Top half of a toy quadcopter's body; 100,000 a year. Heights count from the seam, distances outward from the centre along four diagonal arms.

- Match the lower half: waist 72.4 mm, arms narrowing to 20.2 mm, 32 mm round pods centred at 121.6 mm.
- Thread-forming 1.7 mm screws rise 3.8 mm past joint faces at 54, 92 and 138.3 mm; face heights 5.5, 0 and 0 mm. Collars of 3.6 mm bore, 0.7 mm high, surround the first two.
- Hold down a drive plate, top at 1.9 mm, at 92 and 127.9 mm.
- Carry a guard on each pod at 6.5 mm height. Its 2.4 mm pegs sit 6.3 mm from the pod's axis, 120° either side of outward; its 1.7 mm screw is 6.3 mm outward. A 6 mm bearing tube passes through the middle.
- Clear a rear switch lever, 2 x 1.5 mm, moving 2 mm sideways, centred at 1.5 mm.
- Keep a lamp in its seat in the lower half of each arm, at 76 mm. Its flange's top is 3.6 mm below the seam; its two legs rise from there, 2.54 mm apart across the arm.
- Clear the battery bay's roof, whose top is 3 mm below the seam. Its two vents, 6.8 x 35 mm, are centred 10 mm left and right of the craft's centre and 6.5 mm forward.
- Release motor heat; bear 13 N from above.

This is a wide, light cover with many fixing points, so I mould it in ABS with 0.9 mm walls. It is domed: the crown stands 18 mm above the seam and falls to 6 mm at the pods, which stiffens it against the 13 N. A raised band adds 1.2 mm over the crown.

Everything follows the vertical draw. Screw bosses hang from the roof, and the two inner ones on each arm enter the lower half's collars, which line up the halves. Their 1.35 mm pilots are 4.5 mm deep, against 3.8 mm of screw. Thin cores above the pilots limit sink marks. Further bosses end at 1.9 mm and clamp the drive plate.

Each pod has a flat 17 mm guard seat with a 6.2 mm hole for the tube and 2.6 mm holes for the pegs. The switch slot, 5.6 x 3 mm, is open at the seam and needs no side core. Forty-eight slots along the arms, with more openings in the pods, let heat out. The feed enters on a stub inside the crown, where its scar is hidden.

The model, in build123d:

```python
"""Upper shell."""

import math
from bisect import bisect
from functools import cache
from build123d import *

ROTOR_PITCH = 172
ARM = ROTOR_PITCH / math.sqrt(2)
ARM_ANGLES = (45, 135, 225, 315)
DRAFT = 0.75
MODULE = 0.4
PINION_TEETH = 11
WHEEL_TEETH = 66
CENTRES = MODULE * (PINION_TEETH + WHEEL_TEETH) / 2
LEAD_IN = 0.3
PILOT = 1.35
PILOT_DEPTH = 4.5
BOSS_D = 3.5
PLATE_Z = 0.7
PLATE_T = 1.2
TUBE_D = 5.8
EYE_D = 5.8
SLIP = 0.1  # play of a moulded pilot
WALL = 0.9
WAIST, POD_R = 36.2, 16
RIM = [(35, 19.4), (46, 15.5), (60, 12.6), (80, 10.5), (98, 10.1), (106, 11.4), (114, 14.7)]  # u, half width
CROWN = [(0, 18), (30, 16), (60, 11.6), (90, 7.6), (108, 6.2), (ARM, 6)]  # u, height
BELLY = [(0, 13.2), (30, 12.9), (60, 10.9), (90, 8.2), (108, 6.8), (ARM, 6.5)]  # u, depth
ARM_SECTION = [(0, 1), (0.35, 1), (0.72, 1), (0.72, 0.55), (0.82, 0.36), (0.99, 0.34), (1, 0)]
POD_SECTION = [(0, 1), (0.3, 1), (0.6, 1), (0.82, 1), (0.95, 0.9), (0.995, 0.5), (1, 0)]
BELLY_SECTION = [(0, 1), (0.3, 1), (0.6, 1), (0.82, 1), (0.95, 0.85), (0.99, 0.45), (1, 0)]
POD_BLEND = (88, 116)  # the arm's section turns into the pod's
FAN = 44  # reach of the sections that fan out round the waist
BAND_LIFT, BAND_FADE = 1.2, (35, 85)
BAND_CREASE = [(27, -10.5), (13, -13.5), (0, -20.3), (-21, -34), (-40, -47), (-59, -60)]
BAND_SHOULDER = [(-60, -59), (-47, -39), (-34, -21), (-26.5, -2), (-27, 10.5)]
BAND_POCKET_R = 60
VENTS, VENT_U, VENT_PITCH, VENT_W, VENT_L, VENT_INSET, VENT_SLANT = 6, 67, 3.7, 1.7, 3.6, 3.7, 15
POD_WINDOWS, POD_WINDOW_W = [(-7, 11.3, 3.8), (-11.7, 9.6, 3.1), (-16.2, 7.7, 2.4)], 2.2  # outward and across from the pod's axis, length
ARC_VENT_R, ARC_VENT_W, ARC_VENTS = 12.6, 1.3, [(24, 36), (84, 20)]  # start and length in degrees
SIGHT_D = 5
SEAT_D, SEAT_Z = 17, 6.5
SEAT_POCKET_D = 15.7
LUG_U = 16.7
LUG_D = 5.4
LUG_TOP = 5.4
LUG_ROOT = 13
LUG_FLANK = 28
SWITCH_SLOT_W, SWITCH_SLOT_H = 5.6, 3
FEED, FEED_D = (10, 19), 1.6  # the sprue's stub inside the crown, which hangs in a vent of the bay's roof
WELL_US = (54, 92)
JOINT_ZS = (5.5, 0, 0)  # where the shells meet at an arm's root, neck and lug screws
RIB_T = 0.9
LAMP_STOP_GAP, LAMP_STOP_L = 0.3, 2  # blade that keeps the lamp in its seat
LAMP_U = 76
LAMP_Z = -4.6
LAMP_FLANGE_T = 1
GUARD_SCREW_U = 6.3
GUARD_PEG_D = 2.4
GUARD_PEG_R = 6.3
GUARD_PEG_ANGLE = 120
SLOPE = math.tan(math.radians(DRAFT))
PLATE_TOP = PLATE_Z + PLATE_T
LAMP_STOP_Z = LAMP_Z + LAMP_FLANGE_T + LAMP_STOP_GAP


def pillar(d, root, end, at=(0, 0)):
    """A drafted boss or core pin: d across at its free end, wider towards its root."""
    height = abs(end - root)
    return Solid.make_cone(d / 2 + SLOPE * height, d / 2, height, Plane((*at, root), z_dir=(0, 0, end - root)))


def rod(d, z0, z1, at=(0, 0)):
    return Solid.make_cylinder(d / 2, abs(z1 - z0), Plane((*at, min(z0, z1))))


def mouth(d, z, inward, size=LEAD_IN, at=(0, 0)):
    """The lead-in of a hole that starts at z and runs up (1) or down (-1)."""
    return Solid.make_cone(d / 2 + size, d / 2 - 0.05, size + 0.05, Plane((*at, z), z_dir=(0, 0, inward)))


def fin(length, width, root, end, at):
    """A drafted rib: length by width at its free end, thicker towards its root."""
    with BuildPart() as rib:
        with BuildSketch(Plane.XY.offset(end)):
            with Locations(at):
                Rectangle(length, width)
        extrude(amount=root - end, taper=-0.5)
    return rib.part


def pilot(z, inward, depth=PILOT_DEPTH, at=(0, 0)):
    return rod(PILOT, z, z + inward * depth, at).fuse(mouth(PILOT, z, inward, 0.2, at))


def on_arms(*shapes):
    """Four copies of shapes that are drawn about one rotor axis."""
    return [shape.moved(Rot(0, 0, angle) * Pos(ARM, 0, 0)) for angle in ARM_ANGLES for shape in shapes]


def ease(x, start, end):
    t = min(max((x - start) / (end - start), 0), 1)
    return t * t * (3 - 2 * t)


def through(rows, x):
    """The value at x of a smooth curve through rows of (x, value), level at both ends."""
    slopes = [0, *((b[1] - a[1]) / (b[0] - a[0]) for a, b in zip(rows, rows[2:])), 0]
    k = min(max(bisect([row[0] for row in rows], x) - 1, 0), len(rows) - 2)
    step = rows[k + 1][0] - rows[k][0]
    t = (x - rows[k][0]) / step
    return rows[k][1] + (rows[k + 1][1] - rows[k][1]) * ease(t, 0, 1) + step * t * (1 - t) * (slopes[k] * (1 - t) - slopes[k + 1] * t)


def bezier(points, t):
    n = len(points) - 1
    return [sum(math.comb(n, k) * t**k * (1 - t) ** (n - k) * p[i] for k, p in enumerate(points)) for i in (0, 1)]


@cache
def rim():
    """One eighth of the outline at the seam, from the waist to the pod's widest place."""
    corner = WAIST / math.sqrt(2)
    return Edge.make_spline([(corner, corner), *RIM, (ARM, POD_R)], tangents=[(1, -1), (1, 0)])


def half_width(u):
    return rim().intersect(Plane.YZ.offset(u))[0].Y


def skin_point(side, edge, t, lift):
    """A point of the section that ends at edge on the rim; t runs from the spine (0) to the rim (1)."""
    aside = (edge.X - edge.Y) / math.sqrt(2)
    fan = 1 - ease(aside, 0, FAN)
    spine = edge.X * (1 - fan)
    if side > 0:
        pod, high = ease(spine, *POD_BLEND), through(CROWN, spine)
        crown = lift * (1 - 0.85 * ease(spine, *BAND_FADE))
        poles = [(a + (c - a) * pod, (b + (d - b) * pod) * high + (crown if k < 3 else 0.1 * lift * (b > 0))) for k, ((a, b), (c, d)) in enumerate(zip(ARM_SECTION, POD_SECTION))]
    else:
        poles = [(a, -b * through(BELLY, spine)) for a, b in BELLY_SECTION]
    s, z = bezier([(a ** (1 - 0.45 * (1 - ease(aside, 0, FAN / 2))), b) for a, b in poles], t)
    return Vector(spine + (edge.X - spine) * s + 0.6 * aside * fan * (1 - s) ** 4, edge.Y * s, z)


@cache
def skin(side, inset=0, lift=0):
    """The solid X above (1) or below (-1) the seam; inset moves its surface inward, lift raises its crown."""
    along, across, step, grid = 40, 16, 1e-3, []
    mirror_line = Vector(1, -1).normalized()
    for i in range(along + 1):
        f = i / along
        before, edge, after = rim() @ max(f - step, 0), rim() @ f, rim() @ min(f + step, 1)
        row = []
        for j in range(across + 1):
            t = j / across
            forward = skin_point(side, after, t, lift) - skin_point(side, before, t, lift)
            outward = skin_point(side, edge, t + step, lift) - skin_point(side, edge, t - step, lift)
            normal = forward.cross(outward).normalized() * side
            if i == 0:
                normal -= mirror_line * normal.dot(mirror_line)
            if i == along:
                normal.X = 0
            if j == 0:
                normal = Vector(normal.X if i else 0, 0, normal.Z)
            if j == across:
                normal.Z = 0
            row.append(skin_point(side, edge, t, lift) - normal.normalized() * inset)
        grid.append(row)
    flank = Face.make_surface_from_array_of_points(grid, tol=0.01, min_deg=3, max_deg=3)
    pod = Face.revolve(flank.edges().sort_by(Axis.X)[-1], -180, Axis((ARM, 0, 0), (0, 0, 1)))
    faces = [face.rotate(Axis.Z, angle) for angle in ARM_ANGLES for face in (flank, flank.mirror(Plane.XZ), pod)]
    outline = [edge for face in faces for edge in face.edges() if max(abs((edge @ t).Z) for t in (0, 0.5, 1)) < 1e-4]
    return Solid(Shell([*faces, Face(Wire(outline))])).fix()


@cache
def band(inset):
    """The raised band that sweeps over the crown from one arm to the opposite one."""
    def edge(points):
        curve = Edge.make_spline([Vector(*p) for p in points])
        places = [k / 12 for k in range(13)]
        moved = [curve @ t + (curve % t).cross(Vector(0, 0, 1)) * inset for t in places]
        return [p for p in moved if not inset or p.length < BAND_POCKET_R + 3 * (WALL - inset)]

    crease, shoulder = edge(BAND_CREASE), edge(BAND_SHOULDER)
    crease[0] += (crease[1] - crease[0]).normalized() * inset
    shoulder[-1] = -crease[0]
    half = [Edge.make_spline(crease), Edge.make_line(crease[-1], shoulder[0]), Edge.make_spline(shoulder)]
    plan = Face(Wire(half + [e.rotate(Axis.Z, 180) for e in half]))
    return (skin(1, inset, BAND_LIFT) & Solid.extrude(plan.moved(Pos(0, 0, 2)), (0, 0, 30))).solid()


@cache
def upper_body(inset=0):
    return skin(1, inset).fuse(band(inset))


def screw_lug(d, end):
    """The lug at a pod's tip, from the seam to end: a round nose whose flanks run into the pod."""
    apex = LUG_U + d / 2 / math.sin(math.radians(LUG_FLANK))
    half = (apex - LUG_ROOT) * math.tan(math.radians(LUG_FLANK))
    with BuildPart() as lug:
        with BuildSketch(Plane.XY.offset(end)) as plan:
            Polygon((LUG_ROOT, -half), (apex, 0), (LUG_ROOT, half), align=None)
            fillet(plan.vertices().sort_by(Axis.X)[-1], d / 2)
            fillet(plan.vertices().group_by(Axis.X)[0], 1.4)
        extrude(amount=-end, taper=-DRAFT)
    return lug.part.solid()


def guard_pegs():
    return [(GUARD_PEG_R * math.cos(math.radians(GUARD_PEG_ANGLE)), side * GUARD_PEG_R * math.sin(math.radians(GUARD_PEG_ANGLE))) for side in (1, -1)]


def shell_screws():
    """Where the screws that close the shell stand along an arm, from the rotor axis."""
    return [(u - ARM, 0) for u in WELL_US] + [(LUG_U, 0)]


outside, room, mid_wall = upper_body(), upper_body(WALL), upper_body(WALL / 2)
root, neck, lug = shell_screws()
guard_screw, top = (GUARD_SCREW_U, 0), CROWN[0][1]
bosses = [pillar(BOSS_D - SLIP, top, z, at) for at, z in zip((root, neck), JOINT_ZS)] + [pillar(EYE_D - 1.2, top, PLATE_TOP, neck), pillar(BOSS_D, top, PLATE_TOP, guard_screw)]
hanging = on_arms(fin(LAMP_STOP_L, RIB_T, top, LAMP_STOP_Z, (LAMP_U - ARM, 0))) + [pillar(FEED_D, top + BAND_LIFT, LAMP_STOP_Z, FEED)]
under_seam = rod(4 * ARM, LAMP_Z, 0)
bosses = [(boss & mid_wall).solid() for boss in on_arms(*bosses) + hanging] + [(shape & under_seam).solid() for shape in hanging]
seat_pocket = rod(SEAT_POCKET_D, 0, SEAT_Z - WALL) - rod(BOSS_D + 0.4, 0, SEAT_Z, guard_screw)
lug_cap, lug_core = screw_lug(LUG_D, LUG_TOP), screw_lug(LUG_D - 2 * WALL, LUG_TOP - 1.3)
lug_cap = lug_cap.fillet(1.2, lug_cap.edges().group_by(Axis.Z)[-1])
vent_places = [(u, half_width(u) - VENT_INSET) for u in (VENT_U + k * VENT_PITCH for k in range(VENTS))]
with BuildSketch() as vents:
    with PolarLocations(ARM, 4, ARM_ANGLES[0]):
        for side in (1, -1):
            with Locations(*[(u - ARM, side * v) for u, v in vent_places]):
                SlotOverall(VENT_L, VENT_W, rotation=90 + side * VENT_SLANT)
            for u, v, length in POD_WINDOWS:
                with Locations((u, side * v)):
                    RectangleRounded(POD_WINDOW_W, length, 0.5)
            for start, span in ARC_VENTS:
                ends = [Vector(ARC_VENT_R, 0).rotate(Axis.Z, side * (start + span * k / 2)) for k in range(3)]
                SlotArc(Edge.make_three_point_arc(*ends), ARC_VENT_W)
        with Locations((-CENTRES, 0)):
            Circle(SIGHT_D / 2)
        Circle(TUBE_D / 2 + 2 * SLIP)
        with Locations(*guard_pegs()):
            Circle(GUARD_PEG_D / 2 + SLIP)
with BuildPart() as shell:
    add(outside)
    add(on_arms(lug_cap))
    add([room, *on_arms(lug_core)], mode=Mode.SUBTRACT)
    add(bosses + on_arms(pillar(BOSS_D + 0.6, LUG_TOP - 1.2, 0, lug), rod(SEAT_D, SEAT_Z - 1.1, SEAT_Z)))
    extrude(vents.sketch, amount=top, mode=Mode.SUBTRACT)
    add(on_arms(seat_pocket, *[pilot(z, 1, at=at) for at, z in zip((root, neck, lug), JOINT_ZS)], pilot(SEAT_Z, -1, SEAT_Z, guard_screw)), mode=Mode.SUBTRACT)
    add(on_arms(*[pillar(PILOT - 0.3, z + PILOT_DEPTH, through(CROWN, u) - WALL - SLIP, (u - ARM, 0)) for u, z in zip(WELL_US, JOINT_ZS)]), mode=Mode.SUBTRACT)  # cored against sink marks
    with BuildSketch(Plane.XZ.offset(WAIST - 4)):  # slot for the switch lever
        RectangleRounded(SWITCH_SLOT_W, 2 * SWITCH_SLOT_H, 0.8)
    extrude(amount=6, mode=Mode.SUBTRACT)

result = shell.part
```
